The dust bin of a robot vacuum is under suction, up to 2,000 Pa, and air leaking in at its lid is lost at the floor. We need a seal between bin and lid, 60,000 a year.

Taking the bin's rim as datum: the rim is 97.6 x 149.6 mm outside, with 7.5 mm corners. Only the outermost 1 mm of the 2 mm wall is flat; inside that it slopes away. The closed lid's flat underside is 1.1 mm above the rim. Two skirts on the lid, 98.1 mm apart, pass outside the bin's long sides.

The lid is shut by hand with one light latch, so the seal must not push back hard. It sees fine dust, is opened every few days, and has to stay on the lid.

A light latch calls for a soft seal, so this is a ring of foam, 1.5 mm thick. The 1.1 mm gap squeezes it by 0.4 mm, about a quarter, and only on the narrow land of the rim, which keeps the closing force low. Suction then helps: 2,000 Pa on 97.6 x 149.6 mm draws the lid down with 29 N.

The ring is 3.5 mm wide. That is more than the land needs, but it gives the adhesive enough area on the lid and allows for some error in placing it. Outside it stands 0.2 mm beyond the rim and just fits between the skirts.

Being flat, it is cut from sheet on a steel-rule die, which needs no mould.

CAD program (CadQuery, mm):

```python
"""Bin seal, drawn unsqueezed. z = 0 is its underside, which with the lid shut would lie 0.4 mm below the bin's rim; the rim's middle is at x = -26, y = 0."""

import cadquery as cq

BIN_X = (-74.8, 22.8)
BIN_Y = 74.8
BIN_SEAL = 1.5


def bin_outline(inset):
    return (
        cq.Sketch()
        .push([((BIN_X[0] + BIN_X[1]) / 2, 0)])
        .rect(BIN_X[1] - BIN_X[0] - 2 * inset, 2 * (BIN_Y - inset))
        .reset()
        .vertices()
        .fillet(max(7.5 - inset, 1))
    )


foam = cq.Workplane("XY").placeSketch(bin_outline(-0.2)).extrude(BIN_SEAL)
foam = foam.cut(cq.Workplane("XY").placeSketch(bin_outline(3.3)).extrude(BIN_SEAL))

result = foam
```
